Please design the seal between a porcelain bushing and the steel cover of an oil-filled transformer.

The bushing's 70 mm spigot passes down through a 74 hole in the cover. Its flat flange, 108 across, is clamped by four M10 studs on a 123 circle. A hard ring with a bore of 97 lies under the flange and stops it 3 above the cover, so the seal has the space between spigot and ring to itself. It should stay on the porcelain by itself while the bushing is lowered in.

Inside are mineral oil and its vapour, at up to 100 °C. A breather keeps the tank free of pressure. Outside it can be -45 °C. Each transformer has three such bushings, and we build 150 transformers a year, so 450 seals.

A flat ring suits two flat faces, and it can be die cut from sheet. NBR is chosen because it stands mineral oil. Whether it still seals at -45 °C has to be tested.

The sheet is 4 mm thick. The hard ring stops the flange at 3, which squeezes the rubber by 25% however hard the nuts are pulled.

The bore is 68.5, so the ring is stretched 1.5 over the 70 spigot and stays there during assembly. The outside is 87, which leaves a seat 6.5 wide round the 74 hole.

Squeezed rubber has to go somewhere. If it all moves outward, the rim grows to √(70² + (87² - 68.5²) x 4/3) = 93.5. That is still inside the stop ring's bore of 97, so the rubber never fills its space and lifts the porcelain off its stop.

The part in CadQuery (millimetres):

```python
"""HV bushing gasket."""

import cadquery as cq

BUSH_GASKET_T = 4
HV_GASKET_D = 87
HV_BUSH_SPIGOT = 70
GASKET_STRETCH = (1.5, 0.6)


def ring(outer, inner, height):
    return cq.Workplane("XY").circle(outer / 2).circle(inner / 2).extrude(height)


def make_hv_bushing_gasket():
    return ring(HV_GASKET_D, HV_BUSH_SPIGOT - GASKET_STRETCH[0], BUSH_GASKET_T)  # stretched over the porcelain


result = make_hv_bushing_gasket()
```
